The carrier joins a robot thumb to its swing shaft; 200 a year, indoors. Datum: shaft axis = x, thumb hanging toward -z.

- Shaft: 6 mm, cross-pinned (2.5 mm) at x = -4.6. Room for a hub: x = -8.2 to -1.1.
- Ahead of that, a fixed gear housing reaches 22.4 from the axis in the foot's path, and 25.2 outside it.
- Stops: a fixed ledge meets a flat at y = -5.5 and a corner at y = -5.5, z = 9.
- Thumb pivot: along y at x = -5.5, z = -32.7; 3 mm pin, two bushes 4.5 x 3, between cheeks 21.8 apart.
- Drive pin: 2.5 mm, at x = -10.3, z = -39.1. A rod (3 thick, y = -3.3) pushes it with 545 N; a link (3 thick, y = 3) pulls back.
- Cover, on the face y = 5.5, x = -4.6: M2 screw at z = -9, 2 mm peg at z = -4.8.
- Cable sleeve, 3 x 9, at (-2, -9.1, -23), leaning 33°, laid in from the side.

Everything the thumb does passes through this piece, and its narrowest place carries 545 N on a small pin. I mill it from 7075 for that reason.

The hub is 6.8 mm long with a radius of 5.5, and an arm runs down from it to a foot 21.4 wide, which fills the thumb's cheeks less 0.2 a side. The foot is hollowed to a radius of 22.8 about the shaft, so it passes the gear housing by 0.4.

Rod and link each get a 3.3 mm slot. That leaves three ears for the drive pin: 4.05, 3 and 4.35 mm thick, 18 over all. Their root has a radius of 1.6, since they bend there. The pin's hole is 0.02 over size, so the pin can be drawn to change the drive.

A lug 2.7 mm thick rises beside the hub to z = 9 as the outward stop. The cable's groove is open to one side, because the sleeve is laid in from there.

CAD program (CadQuery, mm):

```python
"""Thumb carrier."""

import math
import cadquery as cq

BUSH_D = 4.5
PIN_D = 2.5
PRESS = 0.02
SLIP = 0.02
PIN_HOLE = PIN_D - PRESS
LEAD_IN = 0.2
BUSH_PROUD = 0.15  # the bushes take a joint's side thrust, so that no aluminium rubs
FORK_PLAY = BUSH_PROUD + 0.05
LINK_SLOT = 3.3
THUMB_PIVOT, THUMB_SLOPE = (-5.5, -32.7), 42  # base pivot on the carrier, and how steeply the base leaves it as drawn
THUMB_POSE = 18.5
CARRIER_PIN = (3.2, 7.3)  # the drive pin from the base pivot, along and across the straight thumb
THUMB_ROOM_HALF = 10.9
THUMB_DRIVE_Y = 3.3
THUMB_LINK_Y = -3
FOOT_FRONT, FOOT_REAR, FOOT_TOP, FOOT_HOLLOW_R, CARRIER_EARS_W, EAR_ROOT_R = 14.4, -9.1, -16.2, 22.8, 18, 1.6
CABLE_GROOVE, CABLE_LEAN, CABLE_SLEEVE = (-2, -9.1, -23), -33, (1.5, 3, 9)  # open to the carrier's inner side: middle, lean; bore, diameter and length of its bush
HUB, HUB_R, STOP_LUG, COVER_SCREW_Z, COVER_SCREW_SEAT = (-8, -1.2), 5.5, (2.7, 9), -9, -2.5
HUB_MIDDLE = sum(HUB) / 2
SHAFT_D = 6
COVER_PEG_Z = -4.8


def lobes(plane, circles):
    """An outline that runs counter-clockwise round circles (u, v, r); r = 0 is a corner."""
    tangents = []
    for (u, v, r), (u2, v2, r2) in zip(circles, circles[1:] + circles[:1]):
        step = complex(u2 - u, v2 - v)
        angle = math.acos((r - r2) / abs(step))
        out = step / abs(step) * complex(math.cos(angle), -math.sin(angle))
        tangents.append((complex(u, v) + r * out, complex(u2, v2) + r2 * out))
    start = tangents[-1][1]
    sketch = cq.Workplane(plane).moveTo(start.real, start.imag)
    for (u, v, r), (_, arrive), (leave, onward) in zip(circles, tangents[-1:] + tangents, tangents):
        if r:
            centre = complex(u, v)
            ratio = (leave - centre) / (arrive - centre)
            sweep = math.atan2(ratio.imag, ratio.real) % math.tau
            middle = centre + (arrive - centre) * complex(math.cos(sweep / 2), math.sin(sweep / 2))
            sketch = sketch.threePointArc((middle.real, middle.imag), (leave.real, leave.imag))
        sketch = sketch.lineTo(onward.real, onward.imag)
    return sketch.close()


turn = math.radians(THUMB_SLOPE + THUMB_POSE)
DRIVE_PIN_ON_CARRIER = (
    THUMB_PIVOT[0] + CARRIER_PIN[0] * math.cos(turn) - CARRIER_PIN[1] * math.sin(turn),
    THUMB_PIVOT[1] - CARRIER_PIN[0] * math.sin(turn) - CARRIER_PIN[1] * math.cos(turn),
)

half = THUMB_ROOM_HALF - FORK_PLAY

# Foot
carrier = lobes(
    "XZ",
    [(*THUMB_PIVOT, 3.6), (1, -27, 0), (FOOT_FRONT - 4, -22.6, 4), (FOOT_FRONT - 5.6, FOOT_TOP, 0), (-3, FOOT_TOP, 0), (FOOT_REAR, -26, 0)],
).extrude(half, both=True)
carrier = carrier.intersect(
    cq.Workplane("XY", origin=(-20, 0, -45))
    .box(FOOT_FRONT + 20, 2 * half, 45, centered=(False, True, False))
    .edges(">X and |Z")
    .fillet(7)
)
# it swings round the worm's housing
carrier = carrier.cut(cq.Workplane("YZ", origin=(HUB[1], 0, 0)).circle(FOOT_HOLLOW_R).extrude(20 - HUB[1]))

# Ears
carrier = carrier.union(
    lobes(
        "XZ",
        [(*DRIVE_PIN_ON_CARRIER, 2.6), (THUMB_PIVOT[0] - 0.9, THUMB_PIVOT[1] - 2.6, 0), (FOOT_REAR + 3, -28, 0), (FOOT_REAR, -28, 0)],
    ).extrude(CARRIER_EARS_W / 2, both=True)
)
carrier = carrier.edges(
    cq.selectors.NearestToPointSelector((THUMB_PIVOT[0], 0, THUMB_PIVOT[1] - 3.6))
).fillet(EAR_ROOT_R)

# Hub and its stop lug
carrier = carrier.union(
    cq.Workplane("YZ", origin=(HUB[0], 0, 0))
    .moveTo(-HUB_R, -24)
    .lineTo(HUB_R, -24)
    .lineTo(HUB_R, 0)
    .threePointArc((0, HUB_R), (-HUB_R, 0))
    .close()
    .extrude(HUB[1] - HUB[0])
)
carrier = carrier.union(
    cq.Workplane("YZ", origin=(HUB[0], 0, 0))
    .polyline([(-HUB_R, 0), (0, 0), (0, HUB_R), (STOP_LUG[0] - HUB_R, HUB_R), (STOP_LUG[0] - HUB_R, STOP_LUG[1]), (-HUB_R, STOP_LUG[1])])
    .close()
    .extrude(HUB[1] - HUB[0])
)

# Link slots
carrier = carrier.cut(
    cq.Workplane("XY", origin=(0, 0, -50))
    .pushPoints([(0, -THUMB_DRIVE_Y), (0, -THUMB_LINK_Y)])
    .rect(40, LINK_SLOT)
    .extrude(THUMB_PIVOT[1] - 3 + 50)
)

# Cable groove
lining = CABLE_SLEEVE[1] / 2 + 0.03
carrier = carrier.cut(
    cq.Workplane("XY", origin=CABLE_GROOVE)
    .transformed(rotate=(0, CABLE_LEAN, 0))
    .moveTo(-lining, -5)
    .lineTo(lining, -5)
    .lineTo(lining, 0)
    .threePointArc((0, lining), (-lining, 0))
    .close()
    .extrude(9, both=True)
)

# Base pivot and drive pin
carrier = carrier.cut(
    cq.Workplane("XZ")
    .moveTo(*THUMB_PIVOT)
    .circle(BUSH_D / 2)
    .moveTo(*DRIVE_PIN_ON_CARRIER)
    .circle((PIN_D + SLIP) / 2)
    .extrude(60, both=True)
)
carrier = carrier.faces("<Y or >Y").edges(cq.selectors.RadiusNthSelector(0)).chamfer(LEAD_IN)

# Shaft and its cross pin
carrier = carrier.cut(cq.Workplane("YZ").circle(SHAFT_D / 2).extrude(20, both=True))
carrier = carrier.cut(cq.Workplane("XZ").moveTo(HUB_MIDDLE, 0).circle(PIN_HOLE / 2).extrude(60, both=True))
carrier = carrier.cut(
    cq.Workplane(
        obj=cq.Solid.makeCone(
            PIN_HOLE / 2,
            PIN_HOLE / 2 + LEAD_IN + 0.3,
            LEAD_IN + 0.3,
            cq.Vector(HUB_MIDDLE, HUB_R - LEAD_IN, 0),
            cq.Vector(0, 1, 0),
        )
    )
)

# Cover screw and peg
carrier = (
    carrier.copyWorkplane(cq.Workplane("XZ", origin=(0, -HUB_R, 0)))
    .pushPoints([(HUB_MIDDLE, COVER_SCREW_Z)])
    .cboreHole(2.2, 4.2, COVER_SCREW_SEAT + HUB_R)
)
carrier = carrier.cut(
    cq.Workplane("XZ", origin=(0, HUB_R, 0)).moveTo(HUB_MIDDLE, COVER_PEG_Z).circle(2.2 / 2).extrude(2.8)
)

result = carrier
```
